Beside a roller conveyor stand upright posts. Clamps slide on them and hold cross rods, which carry sensors or an air-pressed wheel that follows the top of a passing profile.

- Heights are from the floor. The post stands against the outside of the conveyor's 4 mm side wall.
- The wall has two level slots, 9 mm high, at 585 and 665 mm. Screws can be reached from inside the conveyor only.
- The clamps have 20 mm bores and are 30 mm tall. The highest is centred at 1,120 mm and must be free to slide and turn.
- Worst load: 115 N upward at the wheel, 280 mm inboard of the post and 230 mm along the conveyor.
- Wood dust. 150 a year.

The clamps settle the outside: a plain round bar, 20 mm in diameter, from bright C45, zinc-plated. It runs from 510 to 1,160 mm, which leaves 25 mm above the highest clamp. Both ends are chamfered so that clamps slide on easily.

Two blind M8 threads, 10 mm deep, face the wall at 585 and 665 mm. Screws from inside pull the post against the sheet, and it can be moved along the slots before they are tightened.

The wheel's force bends the post by 32 Nm across the conveyor and 26 Nm along it. At the upper threaded hole, the weakest section, that gives about 88 MPa, which C45 carries easily. The bar's bending lets the wheel rise about 4 mm. I accept that, because the air pressure keeps the wheel on the profile.

The model, in build123d:

```python
"""Long post."""

import math
from build123d import *

PITCH = {4: 0.7, 5: 0.8, 6: 1, 8: 1.25, 10: 1.5, 12: 1.75, 16: 2, 18: 1, 20: 2.5, 22: 1.5}  # M18 and M22 are fine threads
RAIL_SLOT_Z = (585, 665)
END_CHAMFER = 1
ROD_D = 20
ROD_FOOT = 510
LONG_POST_TOP = 1160
ROD_FLAT = ROD_D / 2 - 1
ADD = Mode.ADD
CUT = Mode.SUBTRACT


def both(size):
    """From half of size below the middle to half above it."""
    return (-size / 2, size / 2)


def near(middle, size):
    return (middle - size / 2, middle + size / 2)


def outline(*points):
    """A face through points (u, v), with a radius at those given as (u, v, radius)."""
    if sum(a[0] * b[1] - a[1] * b[0] for a, b in zip(points, points[1:] + points[:1])) < 0:
        points = points[::-1]
    with BuildSketch() as face:
        Polygon(*[p[:2] for p in points], align=None)
        for radius in sorted({p[2] for p in points if len(p) > 2}):
            corners = [p for p in points if p[2:] == (radius,)]
            fillet([v for v in face.vertices() if any(math.dist((v.X, v.Y), p[:2]) < 0.001 for p in corners)], radius)
    return face.sketch


def oblong(u, v, radius=0):
    """A rectangle between the pairs u and v."""
    return outline(*[(a, b, radius) if radius else (a, b) for a, b in ((u[0], v[0]), (u[1], v[0]), (u[1], v[1]), (u[0], v[1]))])


def prism(axis, face, span, mode=ADD):
    """Extrudes a face over span. Its u and v are the two other axes, in the order x, y, z."""
    plane, sense = {"x": (Plane.YZ, 1), "y": (Plane.XZ, -1), "z": (Plane.XY, 1)}[axis]
    extrude(plane.offset(sense * span[0]) * face, amount=sense * (span[1] - span[0]), dir=plane.z_dir, mode=mode)


def block(x, y, z, mode=ADD):
    prism("z", oblong(x, y), z, mode)


def rounds(axis, spots, diameter, span, mode=ADD):
    with BuildSketch() as face:
        with Locations(*spots):
            Circle(diameter / 2)
    prism(axis, face.sketch, span, mode)


def holes(axis, spots, diameter, span):
    rounds(axis, spots, diameter, span, CUT)


def blind_threads(axis, spots, size, face, depth):
    """Tapped holes from face to depth (negative: against the axis), drilled three pitches further."""
    holes(axis, spots, size, (face, face + depth))
    holes(axis, spots, round(size - PITCH[size] + 0.01, 1), (face, face + depth + math.copysign(math.ceil(3 * PITCH[size]), depth)))


def turned(*points, mode=ADD):
    """Revolves the half section through points (radius, z) about z."""
    revolve(Plane.XZ * outline(*points), Axis.Z, mode=mode)


def round_bar(diameter, span):
    """Along z, with both ends chamfered."""
    (a, b), r, c = span, diameter / 2, END_CHAMFER
    turned((0, a), (r - c, a), (r, a + c), (r, b - c), (r - c, b), (0, b))


def rod(span, pivot=None):
    """Round bar along z. pivot: the z of a flat on +y, on which a shoulder screw seats."""
    round_bar(ROD_D, span)
    if pivot:
        block(both(ROD_D), (ROD_FLAT, ROD_D), near(pivot, 20), CUT)
        holes("y", [(0, pivot)], 6, both(ROD_D))


top = LONG_POST_TOP

with BuildPart() as bar:
    rod((ROD_FOOT, top))
    blind_threads("y", [(0, z) for z in RAIL_SLOT_Z], 8, ROD_D / 2, -10)

result = bar.part
```
